To open the drone, a person tips its acrylic canopy off a row of magnets with the fingers of one hand, which takes up to 60 N at the right-hand edge. The hold sits between 440 and 500 mm behind the canopy's front end, where the side is about 120 mm from the middle, curves slightly along its length and leans inward by some 19 degrees; the fuselage falls away outside the canopy's lower edge. Twenty a year are needed, for use outdoors.

The fingers need an edge to lift, and the acrylic should not be drilled for it. A small ledge bonded to the side does this. Its back must follow a leaning, slightly curved face, which printing in PA12 gives without a tool.

The back is 60 mm long and covers the canopy from 1 to 18 mm above its lower edge, about 1,000 mm² of glue. The ledge stands out 14 mm at the top. Its underside is 14 mm above the canopy's edge, so fingertips fit beneath it.

The ledge is 3 mm thick at its rim and about 3.6 mm where it leaves the back. With 60 N at the rim, 9 mm from that section, the stress is 540 / 132 = 4 MPa, far below what PA12 bears. Below the ledge the back thins to 2 mm at its foot.

The part in build123d (millimetres):

```python
"""Canopy grip. A ledge for the fingers, by which the canopy is tipped off its magnets"""

import math
from build123d import *

NYLON = 2
BOND = 0.2
SEAM = 0.08
NOSE_SEAM = -350
SILL_Z = 29
SILL_RISE = 4.75
FLANK_X, FLANK_FLARE, FLANK_TUCK, FLANK_LEAN = 95, 0.14, 0.055, 0.17  # the flat forward sides
HULL_ROWS = [  # y, chine x, strake root x z, shoulder x z, sill x, lower crease x z, bilge x z
    (-200, 116, 114.3, 10, 110.9, 30, 109, 114.9, -20, 110.2, -106),
    (-130, 131, 120, 17, 116, 36, 113, 122, -34, 117, -107),
    (-66, 146, 125, 28, 121, 43, 117, 127, -54, 114, -109),
    (0, 162, 133, 33, 127, 48, 120, 130, -66, 111, -111),
    (55, 172, 153, 29, 137, 53, 122, 133, -72, 110, -113.2),
    (125, 175, 164, 28, 149, 58, 122, 135, -75, 110, -116),
    (228, 175, 164, 30, 151, 61, 115, 135, -75, 110, -120),
    (340, 175, 163, 31, 151, 62, 100, 140, -75, 118, -116),
    (440, 174, 161.5, 31, 149, 62, 77, 143, -75, 124, -110),
    (540, 172, 159, 31, 146, 62, 39, 144, -75, 128, -104),
    (675, 167, 154, 31.5, 141, 63, 20, 143, -75, 130, -100)]
CANOPY_ROWS = [(0, 66), (102, 78), (192, 89), (265, 96), (358, 98), (470, 90), (610, 68), (746, 39), (838, 17), (892, 6)]  # along the sill, height
CANOPY_CREST = 33  # half width of its flattened top
GRIP_ALONG, GRIP_LENGTH, GRIP_LEDGE = 440, 60, (14, 18, 4)  # on the canopy's right side (-x): the ledge's reach, the height of its top at the canopy, and the drop from there to its underside
NOSE_ROWS = [(-666, 25, -19, -40), (-630, 35, -15, -60), (-580, 50, -10, -85), (-520, 67, -4, -96), (-450, 81, 0, -97)]  # y, side x z, belly z


def tan(degrees):
    return math.tan(math.radians(degrees))


def cos(degrees):
    return math.cos(math.radians(degrees))


def steps(a, b, pitch):
    count = max(round(abs(b - a) / pitch), 1)
    return [a + (b - a) * k / count for k in range(count + 1)]


def between(rows, y):
    """A row at y, on fair curves that pass through the given rows without overshoot and run on straight."""
    rates = [[(v - u) / (b[0] - a[0]) for u, v in zip(a, b)] for a, b in zip(rows, rows[1:])]
    slopes = [rates[0], *([2 * p * q / (p + q) if p * q > 0 else 0 for p, q in zip(a, b)] for a, b in zip(rates, rates[1:])), rates[-1]]
    if not rows[0][0] < y < rows[-1][0]:
        k = 0 if y <= rows[0][0] else -1
        return [v + s * (y - rows[k][0]) for v, s in zip(rows[k], slopes[k])][1:]
    k = max(i for i, r in enumerate(rows) if r[0] < y)
    h = rows[k + 1][0] - rows[k][0]
    t = (y - rows[k][0]) / h
    return [(1 + 2 * t) * (1 - t) ** 2 * a + t * (1 - t) ** 2 * h * p + t * t * (3 - 2 * t) * b + t * t * (t - 1) * h * q
            for a, b, p, q in zip(rows[k], rows[k + 1], slopes[k], slopes[k + 1])][1:]


def mirrored(corners):
    return [(-x, *rest) for x, *rest in corners[::-1]]


def sill_z(y):
    return SILL_Z + (y - NOSE_SEAM) * tan(SILL_RISE)


def flank_x(y, z):
    return FLANK_X + FLANK_FLARE * (y - NOSE_SEAM) - (FLANK_LEAN * z if z > 0 else -FLANK_TUCK * z)


def hull_row(y):
    first = HULL_ROWS[0]
    if y >= first[0]:
        return between(HULL_ROWS, y)
    share = sill_z(y) / sill_z(first[0])
    strake, shoulder, crease = first[3] * share, first[5] * share, first[8]
    bilge = between([(NOSE_ROWS[-1][0], NOSE_ROWS[-1][3]), (first[0], first[10])], y)[0]
    return [flank_x(y, 0), flank_x(y, strake), strake, flank_x(y, shoulder), shoulder, flank_x(y, sill_z(y)), flank_x(y, crease), crease, flank_x(y, bilge), bilge]


def hood(width, height, z=0.0):
    crest = 1 / (1 / CANOPY_CREST ** 4 + 1 / (0.55 * width) ** 4) ** 0.25
    side = [(width, z, 0), (width - 0.24 * (width - crest), z + 0.66 * height, 80), (crest, z + height, 5)]
    return side + mirrored(side)


def canopy_section(along):
    return hood(hull_row(NOSE_SEAM + along * cos(SILL_RISE))[5] - 1, between(CANOPY_ROWS, along)[0])


def inset(corners, wall, closed=True):
    """The corners moved inward by wall. The ends of an open section stay just short of its rim."""
    points, out = [Vector(c[0], c[1]) for c in corners], []
    for k, p in enumerate(points):
        before, after = p - points[k - 1], points[(k + 1) % len(points)] - p
        a, b = before.normalized(), after.normalized()
        turn = a.cross(b).Z
        if not closed and k in (0, len(points) - 1):
            out.append((p + (b * SEAM - a * wall if k == 0 else b * wall - a * SEAM) / turn, 0))
            continue
        rounding = min(corners[k][2], 0.45 * before.length, 0.45 * after.length)
        out.append((p + Vector(-a.Y - b.Y, a.X + b.X) * (wall / (1 + a.dot(b))), max(rounding - wall * turn / (1 + a.dot(b)), 0.4)))
    return out


def width_at(corners, z, wall=0.0):
    """Half width of a section at height z, so far inside its outer face."""
    points = [p for p, _ in inset(corners, wall)]
    return max(p.X + (q.X - p.X) * (z - p.Y) / (q.Y - p.Y) for p, q in zip(points, points[1:] + points[:1]) if min(p.Y, q.Y) <= z < max(p.Y, q.Y))


def station(y):
    return Plane.XZ.offset(-y)


reach, high, ledge = GRIP_LEDGE
with BuildPart() as grip:
    for along in steps(GRIP_ALONG, GRIP_ALONG + GRIP_LENGTH, 20):
        foot, top = (-width_at(canopy_section(along), z, -BOND / 2) for z in (1, high))
        with BuildSketch(station(along)):
            Polygon((foot, 1), (top, high), (top - reach, high - 1), (top - reach, high - ledge), (top - 5, high - ledge), (foot - NYLON, 1), align=None)
    loft()

result = grip.part
```
